- Bridges over a balance's calibration weight and its leaf spring. If the balance is dropped, it must stop the spring from bending too far.
- Datum: pan axis, and the tops of four posts tapped M3 at (±63, ±32) mm.
- Spring: covers x -53 to 46 mm and y ±46 mm; its top works up to about 48 mm high.
- Housing's ceiling: 50.5 mm high.
- Spring's stopper: a 7 mm screw head at (43.5, 0) mm, top at 49 mm.
- Weighed hub on the axis: 13.6 mm across, reaches down to 48.5 mm and sinks another 0.5 mm. Keep 2 mm clear all round.
- Other pillars stand from x = ±72.8 mm outward.
- It sits close to the reference weight, so it must not pull on it magnetically.
- One per balance, 4,000 a year, dry indoor air.

There are only 2.5 mm between the spring's highest point and the ceiling, so a thin sheet bridge is the natural form. At 1.2 mm thick, with its underside at 48.6 mm, it catches the spring soon after normal travel and leaves 0.7 mm under the housing.

Steel sheet can become magnetised and pull at the weight; aluminium can't. 5052-H32 also bends without cracking at an inside radius equal to its thickness.

The piece is laser-cut flat with its holes, then bent four times. The legs stand 110 mm apart inside, 2 mm outside the spring's back edge. The feet turn outward to x = ±68 mm, so the screws go in from above and the other pillars stay clear. The top is 100 mm long and covers the spring's full width.

An 18 mm hole leaves 2.2 mm round the hub. A 9 mm hole lets the stopper's head stand up into the sheet.

The model, in build123d:

```python
"""Guard. The pan axis is the z axis; the posts' tops, from which the brief measures heights, are at z = 21."""

from build123d import *

STOPPER = (43.5, 0)
GUARD_Z = 21
GUARD_T, GUARD_X, GUARD_Y, GUARD_TOP, GUARD_FOOT = 1.2, 55, 50, 70.8, 68
GUARD_HOLES = [((0, 0), 18), (STOPPER, 9)]
GUARD_SCREWS, GUARD_SCREW_HOLE = [(x, y) for x in (-63, 63) for y in (-32, 32)], 4
CUT = Mode.SUBTRACT

t, x = GUARD_T, GUARD_X
with BuildPart() as guard:
    with BuildSketch(Plane.XZ) as half:
        Polygon((0, GUARD_TOP - t), (x, GUARD_TOP - t), (x, GUARD_Z), (GUARD_FOOT, GUARD_Z), (GUARD_FOOT, GUARD_Z + t), (x + t, GUARD_Z + t), (x + t, GUARD_TOP), (0, GUARD_TOP), align=None)
        for corner, r in (((x, GUARD_TOP - t), t), ((x + t, GUARD_Z + t), t), ((x, GUARD_Z), 2 * t), ((x + t, GUARD_TOP), 2 * t)):
            fillet(half.vertices().sort_by_distance(corner)[0], r)
        mirror(about=Plane.YZ)
    extrude(amount=GUARD_Y, both=True)
    for at, d in GUARD_HOLES:
        with Locations(at):
            Cylinder(d / 2, 2 * GUARD_TOP + 1, mode=CUT)
    with Locations(*GUARD_SCREWS):
        Cylinder(GUARD_SCREW_HOLE / 2, 2 * GUARD_TOP, mode=CUT)

result = guard.part
```
